Iron must never touch glass where the cap of an outdoor insulator sits over its glass wing, and this piece keeps them apart, both while the mortar beside it is wet and later from -60 to +50 °C. The cap's rim is a flat ring from 61 to 73.8 mm in diameter, centred on the insulator's axis, and it faces flat glass across a finished gap of 0.8 mm. The piece must fill that gap under light pressure and take up no water; it carries no line load, since the pull goes through the mortar further up, and 300,000 are needed a year.

A soft flat ring is enough, because only light pressure acts on it. Bitumen-filled felt gives way under the glass and takes up no water from the mortar or the weather. It is die-cut from sheet, so it has one thickness and plain edges.

At 1 mm thick it is squeezed by 0.2 mm, a fifth, in the 0.8 mm gap. It therefore stays in contact with both faces.

The hole is 61 mm, flush with the cap's opening, so the felt does not narrow the way for the glass head. The outside is 73 mm, which keeps the edge 0.4 mm inside the rim's flat. The web between them is 6 mm wide, enough to handle and stick down without tearing.

CAD program (CadQuery, mm):

```python
"""Rim cushion."""

import cadquery as cq

CUSHION_R, CUSHION_T = 36.5, 1
LIP_R = 30.5

result = cq.Workplane("XY").circle(CUSHION_R).circle(LIP_R).extrude(CUSHION_T)
```
